On a drone's landing gear, a 20 mm aluminium skid tube runs through under each 16 mm strut, and the two must be joined at right angles. The strut's end stops 18 mm from the skid's axis. Neither tube may be drilled, and a student's bent tube should be quick to swap with hex keys. The ground is 17.5 mm below the skid's axis. A hard landing sends 88 N up each strut from a rubber foot about 120 mm along the skid. Expect wet grass and grit, and 4,000 joints a year.

Undrilled tubes have to be held by friction, so the joint is a clamp, and one piece can grip both tubes. PA6-GF30 is springy enough to close on them, does not corrode, and moulds in this shape at 4,000 a year.

The tee is 36 mm long on the skid and reaches 44 mm up from its axis, with walls of about 2.5 mm. That keeps it 5 mm off the ground. A 1.5 mm slit runs from the branch's mouth into the skid's bore; the uncut far side acts as the hinge.

Three M3 screws close it. One passes through the crotch, in the space between skid and strut end, and pulls on the skid; two in lugs near the mouth pull on the strut. Hexagonal pockets hold the nuts, so one key does the job. A shoulder stops the strut at 18 mm, and a 6 mm fillet eases the corner between the two barrels.

The model, in CadQuery:

```python
"""Skid tee. The skid's axis is the x axis, the strut rises along +y, and the slit lies in the plane z = 0."""

import math

import cadquery as cq

SLIT_W = 1.5
SKID_D = 20
STRUT_D = 16
TEE_WALL, TEE_BLEND = 2.5, 6
TEE_FLOOR, TEE_WAIST_D, TEE_CROTCH, TEE_CROTCH_SEAT = 8, 13, 4.5, 8.5  # floor and crotch screw: from the through tube's face; seat of that screw's head: from the slit's middle
NUTS = {2.5: (5, 2), 3: (5.5, 2.4), 10: (16, 5)}  # ISO 4032, and ISO 4035 for M10: across flats, height
TEE_LUGS = {2.5: (11.2, 8, 2.8), 3: (13.5, 9.4, 3.3)}  # for each size of screw: from the branch's axis, width of the lug, seat of the head
SKID_TEE = (SKID_D, 36, 44, 3)  # through tube, length along it, length of the branch, screws in the lugs


def tee_screws(tee):
    """A tee's screws, one in the crotch and one in each lug: x, y, the head's distance from the slit, size."""
    through, _, branch, size = tee
    x, width, seat = TEE_LUGS[size]
    return [(0, through / 2 + TEE_CROTCH, TEE_CROTCH_SEAT, 3), *((side * x, branch - width / 2 - 1.3, seat, size) for side in (1, -1))]


def tee_core(tee):
    """The branch's socket with its shoulder, and the slit that runs from its mouth into the through bore."""
    through, length, branch, _ = tee
    floor = through / 2 + TEE_FLOOR
    socket = (
        cq.Workplane("XY")
        .polyline([
            (0, 0),
            (TEE_WAIST_D / 2 - 0.3, 0),
            (TEE_WAIST_D / 2, floor),
            (STRUT_D / 2, floor),
            (STRUT_D / 2, floor + branch),
            (0, floor + branch),
        ])
        .close()
        .revolve(360, (0, 0), (0, 1))
    )
    slit = cq.Workplane("XY").box(length + 10, 2 * branch, SLIT_W, centered=(True, False, True))
    return socket.union(slit)


tee = SKID_TEE

through, length, branch, size = tee
(_, crotch_y, _, _), (lug_x, lug_y, lug_seat, _), _ = tee_screws(tee)
lug_w = TEE_LUGS[size][1]
r = STRUT_D / 2 + TEE_WALL - 0.1

sleeve = cq.Workplane("XY").rect(r, branch, centered=False).revolve(360, (0, 0), (0, 1))
part = (
    cq.Workplane("XY")
    .cylinder(length, through / 2 + TEE_WALL)
    .rotate((0, 0, 0), (0, 1, 0), 90)
    .union(sleeve)
    .edges("%BSPLINE")
    .fillet(TEE_BLEND)
)

lugs = (
    cq.Workplane("XY")
    .center(0, lug_y)
    .slot2D(2 * lug_x + lug_w, lug_w)
    .extrude(lug_seat + NUTS[size][1] - 0.4, both=True, taper=2)
)
crotch = (
    cq.Workplane("XY")
    .center(0, crotch_y)
    .circle(5)
    .extrude(TEE_CROTCH_SEAT + 2.2, both=True, taper=2)
)
bore = cq.Workplane("XY").cylinder(length, through / 2).rotate((0, 0, 0), (0, 1, 0), 90)
part = part.union(lugs).union(crotch).cut(bore).cut(tee_core(tee))

for x, y, seat, d in tee_screws(tee):
    flats = NUTS[d][0] + 0.2
    mouth = flats + 2 * 8 * math.tan(math.radians(1))
    pocket = (
        cq.Workplane(cq.Plane(origin=(x, y, seat), xDir=(0, 1, 0) if x else (1, 0, 0), normal=(0, 0, 1)))
        .polygon(6, flats / math.cos(math.pi / 6))
        .workplane(offset=8)
        .polygon(6, mouth / math.cos(math.pi / 6))
        .loft(ruled=True)
    )
    hole = cq.Workplane("XY").cylinder(2 * branch, d / 2 + 0.1).translate((x, y, 0))
    part = part.cut(pocket).cut(pocket.mirror("XY")).cut(hole)

result = part
```
